On top of a freezer, cold valves and 24 V electronics share one round floor, a stainless plate of 416 mm radius. The valves frost over and drip. Keep that water away from the electronics.

From the tank's centre, with y to the rear and heights from the floor:
- The electronics reach back to y = 245. Only the panel with the mains inlet stands farther back, on the right from x = 239.
- The lagged valves begin at y = 270 and end at x = 144. On the left a fill hose reaches x = -225, at y = 295.
- A cover closes the space at 167 mm height. A round skin surrounds it at 419 mm radius.
- Seven leads, each 4 mm thick, must cross from the electronics to the valves, well above any water.

It carries no load but its own weight and a technician's elbow. 100 a year.

Water runs along the floor, so the joint at the foot matters most. I use 2 mm stainless 304, which can be welded to the stainless floor along its whole length. Melt water then can't creep under it.

In plan the wall follows the free strip between the two bays. It runs straight along y = 252, then turns back at x = 180 on the right. On the left it slants from (-232, 252) to (-262, 321), round the hose. Both ends stop just inside the rim. The two bends also make the thin sheet stand stiffly by itself.

It is 165 mm high, which leaves 2 mm under the cover. The leads cross at one 20 mm hole, 145 mm above the floor. With a grommet of 15 mm bore it takes all seven, six round one. The piece is laser-cut and bent twice, with no tooling.

CAD program (build123d, mm):

```python
"""Bulkhead. Welded all along its foot, so that melt water can't creep under it.
The part's z = 0 is the top of the floor plate; FRAME_TOP, BULKHEAD_TOP and the lead's height count from the ground under the freezer."""

from math import radians, sin, tan
from build123d import *

FRAME_TOP = 1136
SKIN_T = 2
BULKHEAD, BULKHEAD_TOP, BULKHEAD_LEAD = [(-262, 321), (-232, 252), (180, 252), (180, 374)], 1301, (140, 1281)  # it parts the wet bay from the electrics
CUT = Mode.SUBTRACT
ON_END = (Align.CENTER, Align.CENTER, Align.MIN)


def aimed(at, way):
    return Location(Plane(at, z_dir=way))


def outline(corners, radii=0):
    """A polygon, each corner rounded by its radius."""
    points = [Vector(*c) for c in corners]
    radii = radii if isinstance(radii, (list, tuple)) else [radii] * len(points)
    arcs, edges = [], []
    for a, p, b, r in zip(points[-1:] + points[:-1], points, points[1:] + points[:1], radii):
        u, v = (a - p).normalized(), (b - p).normalized()
        half = radians(u.get_angle(v)) / 2
        arcs.append((p + u * (r / tan(half)), p + (u + v).normalized() * (r / sin(half) - r), p + v * (r / tan(half))) if r else (p, p, p))
    for (a, middle, b), (c, _, _) in zip(arcs, arcs[1:] + arcs[:1]):
        if (a - b).length > 1e-6:
            edges.append(Edge.make_three_point_arc(a, middle, b))
        if (b - c).length > 1e-6:
            edges.append(Edge.make_line(b, c))
    return Face(Wire(edges))


def ribbon(corners, t, radii):
    """The section of bent sheet: corners of its middle line, and the inside radius of each bend."""
    points = [Vector(*c) for c in corners]
    radii = radii if isinstance(radii, (list, tuple)) else [radii] * (len(points) - 2)
    ways = [(b - a).normalized() for a, b in zip(points, points[1:])]
    left, right = [], []
    for p, u, v, r in zip(points, ways[:1] + ways, ways + ways[-1:], [0, *radii, 0]):
        aside = Vector(-u.Y - v.Y, u.X + v.X) * (t / 2 / (1 + u.dot(v)))
        to_left = u.cross(v).Z > 0
        left.append((p + aside, r and r + t * (not to_left)))
        right.append((p - aside, r and r + t * to_left))
    return outline(*zip(*left, *reversed(right)))


def prism(face, start, end, plane=Plane.XY, mode=Mode.ADD):
    extrude(plane.offset(start) * face, amount=end - start, dir=plane.z_dir, mode=mode)


def peg(d, starts, way, length, mode=Mode.ADD):
    with Locations(*[aimed(at, way) for at in starts]):
        Cylinder(d / 2, length, align=ON_END, mode=mode)


NORTH = (0, 1, 0)

x, z = BULKHEAD_LEAD
with BuildPart() as part:
    prism(ribbon(BULKHEAD, SKIN_T, 3), 0, BULKHEAD_TOP - FRAME_TOP)
    peg(20, [(x, BULKHEAD[1][1] - SKIN_T, z - FRAME_TOP)], NORTH, 2 * SKIN_T, CUT)

result = part.part
```
